This wheel belongs to a toy racing car for smooth indoor floors; four per car make 120,000 a year. It goes by hand on the end of a plain 2 mm axle, 17 mm above the floor. A pulley 20 mm across, or a spacer, meets its hub 8 mm in from the axle's end, and the wheel's rim should stay at least 1 mm clear of that pulley. The axle ends 40 mm from the car's middle, and the car may be 110 mm wide. A hand leaning on the car puts 31 N on one wheel, and the drive can put up to 16 mN·m through it. Four wheels together should stay under 20 g, and cost counts.

Solid, a wheel 34 mm across and 14.5 mm wide weighs 12 g. I make it one hollow polypropylene moulding of about 3 g, tread included, and accept less grip than a rubber tyre would give.

The tread wall is 1.3 to 1.7 mm thick under its pattern and open towards the car. Six spokes, 2.2 mm wide, join it to the hub through a 1.6 mm face, each backed by a rib 3 mm deep. The car's weight rests on a finely ribbed band 3 mm wide, almost over the axle's end. Where the hub meets the face, 31 N × 6.7 mm gives about 16 MPa.

The hub stands 2 mm proud of the rim to clear the pulley. Its bore has a seat 8 mm deep, so the axle's end sets the wheel's place. Crush ribs grip over 6 mm with about 50 N, which holds 50 mN·m new. The mould parts at the inner edge of the ribbed band, and the tread blocks inside it are only 0.3 mm high and taper, so they draw.

The part in CadQuery (millimetres):

```python
"""Wheel: z = 0 is its inner edge, 34 mm from the car's middle, and +z points away from the car."""

from math import asin, cos, pi, radians, sin, tan
import cadquery as cq

WHEEL_D, WHEEL_W = 34, 14.5
WHEEL_FACE_Y = 48.5
PRESS_BORE, GUIDE_BORE, LEAD_IN, RAMP = 1.9, 2.05, 0.3, 0.2  # over the ribs
BORE_RIBS, FLUTE_D, FLUTE_R = 3, 1.6, 0.4  # the ribs flow into flutes between them, which spares the hub
WHEEL_GRIP = 6
HUB_D = 4.8
DRAFT, ROOT_R = 0.6, 0.4  # of the mouldings
AXLE_D, AXLE_L, AXLE_CHAMFER = 2, 80, 0.3
HUB_OUT = 2  # a wheel's hub, beyond its inner edge
FACE_D, FACE_T, FACE_RISE = 23, 1.6, 0.8
SIDEWALL_Z, SIDEWALL_RING = WHEEL_W - FACE_RISE, 1
SPOKES, SPOKE_W, WINDOW_R0, WINDOW_R1, WINDOW_CORNER = 6, 2.2, 4.7, 9.8, 0.9
SPOKE_RIB_T, SPOKE_RIB_H, HUB_CORE_D = 0.9, 3, 1.2
STUD_HOLE_D, STUD_HOLE_R = 1.2, 3.4
HEX_R0, HEX_R1, HEX_DEPTH = 1.35, 2.1, 0.3
CARCASS_R, TREAD_WALL, CROWN_Z = 16.2, 1.4, 6.2
BLOCKS, BLOCK_W, BLOCK_END_W, BLOCK_CORNER, SHOULDER_Z = 20, 3, 2.3, 1.2, 9
INNER_BLOCK_H, INNER_TAPER = 0.3, 0.3
RIBS, RIB_BAND_W, RIB_GAP, RIB_DEPTH = 100, 3, 0.5, 0.3
SEAM_Z = CROWN_Z - RIB_BAND_W / 2


def polar(r, angle):
    return r * cos(angle), r * sin(angle)


def lean(height):
    """How far a drafted wall moves over this height."""
    return height * tan(radians(DRAFT))


def turned(points):
    """A half section (radius, z), revolved about z."""
    return cq.Workplane("XZ").polyline(points).close().revolve(360, (0, 0, 0), (0, 1, 0))


def bar(half0, z0, half1, z1):
    """A bar along +x, with one half width at z0 and another at z1."""
    return cq.Workplane("YZ").polyline([(-half0, z0), (half0, z0), (half1, z1), (-half1, z1)]).close().extrude(WHEEL_D)


def around(body, count, start=0):
    """Copies of a body, evenly spaced about z."""
    return cq.Workplane("XY").polarArray(0, start, 360, count).eachpoint(lambda loc: body.val().moved(loc))


def ribbed_bore(z0, z1, grip):
    """The room for a 2 mm shaft, which runs on to a seat for the axle's end at z1."""
    land_r, guide_r, seat_r = PRESS_BORE / 2, GUIDE_BORE / 2, AXLE_D / 2 - AXLE_CHAMFER
    land, rib_end = z1 - grip, z1 - land_r + seat_r
    way_in = [(0, z0), (guide_r + LEAD_IN, z0), (guide_r, z0 + LEAD_IN), (guide_r, land - RAMP), (land_r, land)]
    beyond = [(land_r, rib_end), (seat_r, z1), (0, z1)]
    flute = cq.Workplane("XY", origin=(FLUTE_R, 0, z0)).circle(FLUTE_D / 2).extrude(rib_end - z0)
    return turned(way_in + beyond).union(around(flute, BORE_RIBS))


top_r, face_r, hub_r, inner_r = WHEEL_D / 2, FACE_D / 2, HUB_D / 2, CARCASS_R - TREAD_WALL
ring_r, root_r, back_z, band_z = face_r + SIDEWALL_RING, CARCASS_R - 1, WHEEL_W - FACE_T, SEAM_Z + RIB_BAND_W
axle_end, core_z = AXLE_L / 2 - (WHEEL_FACE_Y - WHEEL_W), back_z - HEX_DEPTH
ring_foot, shoulder, hollow = (ring_r + 0.2, SIDEWALL_Z - 0.6), (CARCASS_R - 0.2, SHOULDER_Z), (inner_r - 0.35, SHOULDER_Z - 0.5)
rim_root, hub_root = (WINDOW_R1 + 0.6, back_z), (hub_r + lean(back_z + HUB_OUT), back_z)
shell = (
    cq.Workplane("XZ")
    # face, sidewall and tread
    .polyline([(0, WHEEL_W), (face_r - 0.2, WHEEL_W), (face_r, WHEEL_W - 0.2), (face_r, SIDEWALL_Z), (ring_r, SIDEWALL_Z), ring_foot])
    .radiusArc(shoulder, 8)
    .polyline([shoulder, (CARCASS_R, band_z), (top_r, band_z), (top_r, SEAM_Z), (CARCASS_R, SEAM_Z),
               (CARCASS_R - INNER_TAPER, 0), (inner_r - 0.2, 0), hollow])
    .radiusArc(rim_root, -7)
    # hub, cored out beyond the seat that the axle stops on
    .polyline([rim_root, hub_root, (hub_r, -HUB_OUT), (HUB_CORE_D / 2, -HUB_OUT), (HUB_CORE_D / 2, axle_end),
               (HUB_CORE_D / 2 - lean(core_z - axle_end), core_z), (0, core_z)])
    .close()
    .revolve(360, (0, 0, 0), (0, 1, 0))
    .edges("%CIRCLE")
    .filter(lambda e: abs(e.radius() - hub_root[0]) < 0.01)
    .fillet(ROOT_R)
)

window_depth = FACE_T + 2 * ROOT_R
angle0, angle1 = (pi / SPOKES - asin(SPOKE_W / 2 / r) for r in (WINDOW_R0, WINDOW_R1))
window = (
    cq.Workplane("XY", origin=(0, 0, WHEEL_W - window_depth))
    .moveTo(*polar(WINDOW_R0, -angle0))
    .lineTo(*polar(WINDOW_R1, -angle1))
    .threePointArc((WINDOW_R1, 0), polar(WINDOW_R1, angle1))
    .lineTo(*polar(WINDOW_R0, angle0))
    .threePointArc((WINDOW_R0, 0), polar(WINDOW_R0, -angle0))
    .close()
    .extrude(window_depth)
    .edges("|Z")
    .fillet(WINDOW_CORNER)
)
stud_holes = (
    cq.Workplane("XY", origin=(0, 0, WHEEL_W))
    .polarArray(STUD_HOLE_R, 0, 360, SPOKES)
    .circle(STUD_HOLE_D / 2)
    .extrude(-window_depth)
)
hex_groove = cq.Workplane("XY", origin=(0, 0, WHEEL_W)).polygon(6, 2 * HEX_R1).polygon(6, 2 * HEX_R0).extrude(-HEX_DEPTH)

# a block of the outer shoulder wraps round on to the sidewall
outer_block = (
    turned([(root_r, band_z), (top_r - RIB_DEPTH - 0.05, band_z), (top_r - 0.5, SIDEWALL_Z - 1.3), (ring_r - 0.3, SIDEWALL_Z - 0.1),
            (ring_r - 0.3, SIDEWALL_Z - 1.4), (root_r, SHOULDER_Z)])
    .edges("%CIRCLE")
    .filter(lambda e: abs(e.radius() - (top_r - 0.5)) < 0.01)
    .fillet(BLOCK_CORNER)
    .intersect(bar(BLOCK_W / 2, band_z, BLOCK_END_W / 2, SIDEWALL_Z))
)

# the blocks of the inner half are shallow, and end at the step of the mould's seam
block_r, end_w = CARCASS_R + INNER_BLOCK_H, BLOCK_W - INNER_TAPER
inner_block = turned([(root_r, 0), (block_r - INNER_TAPER, 0), (block_r, SEAM_Z), (root_r, SEAM_Z)]).intersect(
    bar(end_w / 2, 0, BLOCK_W / 2, SEAM_Z)
)

# a rib behind each spoke ties the hub to the tread
rib_z, foot_z = back_z - SPOKE_RIB_H, back_z + 0.3
foot, crest = SPOKE_RIB_T / 2, SPOKE_RIB_T / 2 - 2 * lean(SPOKE_RIB_H)
spoke_rib = turned([(hub_r - 0.3, rib_z), (hollow[0], rib_z), (face_r, foot_z), (hub_r - 0.3, foot_z)]).intersect(
    bar(crest, rib_z, foot, foot_z)
)

# fine ribs across the centre band
rib_gaps = (
    cq.Workplane("XY", origin=(0, 0, SEAM_Z))
    .polarArray(top_r, 180 / RIBS, 360, RIBS)
    .rect(2 * RIB_DEPTH, RIB_GAP)
    .extrude(RIB_BAND_W)
)

wheel = (
    shell.cut(ribbed_bore(-HUB_OUT, axle_end, WHEEL_GRIP))
    .union(around(spoke_rib, SPOKES, 180 / SPOKES))
    .cut(around(window, SPOKES))
    .cut(stud_holes)
    .cut(hex_groove)
    .union(around(outer_block, BLOCKS))
    .union(around(inner_block, BLOCKS, 180 / BLOCKS))
    .cut(rib_gaps)
)

result = wheel
```
